An air spring pushes on a rocker through this part, which spans two 4 mm aluminium side plates standing 96 mm apart. The spring's eye is 16 mm wide with a 12.06 mm bore and sits at mid-span; a plastic sleeve with a 12.2 mm bore and 39.9 mm long fills the space on each side of it. Each plate offers one 6.6 mm hole on the axis, reachable from outside only. The spring gives up to 1,250 N while the eye rocks through about 15°, in salt spray, for the life of the boat. Make 40 a year.

The eye's bore settles the diameter, so strength has to come from the material. With 1,250 N spread over the 16 mm eye and the ends taken as free, the middle sees 625 × 48 − 625 × 4 = 27,500 N·mm. On 11.96 mm that is 164 MPa. Stainless 316 carries it, with about 205 MPa of proof strength even when annealed, and resists the salt.

The bar is turned and then ground, because the eye rocks directly on it; 11.96 mm leaves 0.1 mm of clearance.

It is exactly as long as the gap, 96 mm. Each end is tapped M6, 14 mm deep, so that a screw from outside pulls the plate against the end face, and nothing needs to be reached from within. The holes end far from mid-span, where the bending is highest. Chamfers of 0.8 mm lead the bar through the sleeves and the eye.

The model, in build123d:

```python
"""Spring bar."""

from build123d import *

PITCH = {3: 0.5, 4: 0.7, 5: 0.8, 6: 1.0, 8: 1.25, 12: 1.75, 16: 1.5}  # ISO 261; M16 x 1.5 is the gland thread of EN 60423
PIN_D = 11.96
PIN_CHAMFER = 0.8
ROCKER_GAP = 96
UP = Vector(0, 0, 1)
DOWN = Vector(0, 0, -1)
CUT = Mode.SUBTRACT


def side(s):
    return Vector(0, s, 0)


def toward(point, way):
    """A place at the point whose z axis lies along way."""
    way = Vector(way)
    return Plane(point, x_dir=(1, 0, 0) if abs(way.X) < 1e-9 else side(1).cross(way), z_dir=way).location


def rod(d, z0, z1, mode=Mode.ADD):
    with Locations((0, 0, (z0 + z1) / 2)):
        Cylinder(d / 2, abs(z1 - z0), mode=mode)


def holes(d, points, way, depth, mode=CUT):
    """Holes that enter at the points, on a face that looks along way."""
    with Locations(*[toward(p, way) for p in points]):
        Cylinder(d / 2, depth, align=(Align.CENTER, Align.CENTER, Align.MAX), mode=mode)


def tapped(m, points, way, depth):
    """Blind tapped holes, drilled three pitches deeper than the thread."""
    holes(m, points, way, depth)
    holes(round(m - PITCH[m], 1), points, way, depth + 3 * PITCH[m])


d = PIN_D
edge = PIN_CHAMFER

with BuildPart() as bar:
    rod(d, 0, ROCKER_GAP)
    chamfer(bar.edges().filter_by(GeomType.CIRCLE), edge)
    tapped(6, [(0, 0, ROCKER_GAP)], UP, 14)
    tapped(6, [(0, 0, 0)], DOWN, 14)

result = bar.part
```
